Outer sleeve for the end of a grounding cable, where the cable leaves its clamp and is bent and whipped most. Datum: the mouth, nearest the clamp, is z = 0.
- Cable: 16.5 mm over the jacket. Depots also fit the same sleeve on cables up to 20 mm, with only a knife to adapt it.
- Filler tube in the mouth: 25 mm outside, 40 mm long.
- The clamp's web lies 16 mm from the cable's axis, and the sleeve rests against it.
- A steel band, 12.7 mm wide, ties sleeve and web together, centred at z = 14 on one clamp and z = 23 on the other.
- On the 16.5 mm cable the sleeve should cover at least the first 140 mm, soften its bending and slide back for inspection.
- Easy to see on the ground; -40 to +60 °C, sun and rain.
- 6,000 a year.

Bending spreads only if stiffness fades along the cable, so the sleeve tapers. It is 165 mm long, stays 32 mm in diameter to z = 90 and falls to 20.5 mm at its tip. A tapered wall rules out plain tube. It is moulded on a core, in orange EPDM for weather, cold and visibility.

The bore is 25 mm just inside the mouth, for the filler, and narrows to 16.5 mm at the tip, to fit the jacket. Walls are 3.5 mm near the mouth, under the band, and 2 mm at the tip, where the sleeve should be softest.

Five raised rings, from z = 90 to 141, mark where to trim for thicker cable. The bore there grows from 17 mm at the outermost ring to 23.4 mm at the innermost. A 20 mm cable fits when the sleeve is cut at the ring at z = 115.

The model, in build123d:

```python
"""Sleeve."""

from build123d import *

CABLE_D = 16.5
SLEEVE_L = 165
SLEEVE_D = 32
SLEEVE_TIP_D = 20.5
RING_R = 0.7
RINGS = [(90, SLEEVE_D), (100, 30.5), (115, 28), (126, 25.5), (141, 22.5)]  # place and diameter
SLEEVE_BORE = [(0, 26), (1.5, 25), (90, 23.4), (141, 17), (SLEEVE_L, CABLE_D)]


def outline(*corners):
    """A face through corners (x, y) or (x, y, radius)."""
    with BuildSketch() as face:
        with BuildLine():
            FilletPolyline([c[:2] for c in corners], radius=[c[2] if len(c) > 2 else 0 for c in corners], close=True)
        make_face()
    return face.sketch


def turned(*profile):
    """A solid about z from the (radius, z) corners of its outside."""
    with BuildPart() as solid:
        with BuildSketch(Plane.XZ):
            add(outline((0, profile[0][1]), *profile, (0, profile[-1][1])))
        revolve()
    return solid.part


def sleeve_outside():
    with BuildPart() as sleeve:
        add(turned((SLEEVE_D / 2, 0, 1), *[(d / 2, z) for z, d in RINGS], (SLEEVE_TIP_D / 2, SLEEVE_L)))
        for z, d in RINGS:  # the sleeve is trimmed at a ring for thicker cable
            with Locations((0, 0, z)):
                Torus(d / 2 - 0.1, RING_R)
    return sleeve.part


with BuildPart() as sleeve:
    add(sleeve_outside())
    add(turned(*[(d / 2, z) for z, d in SLEEVE_BORE]), mode=Mode.SUBTRACT)

result = sleeve.part
```
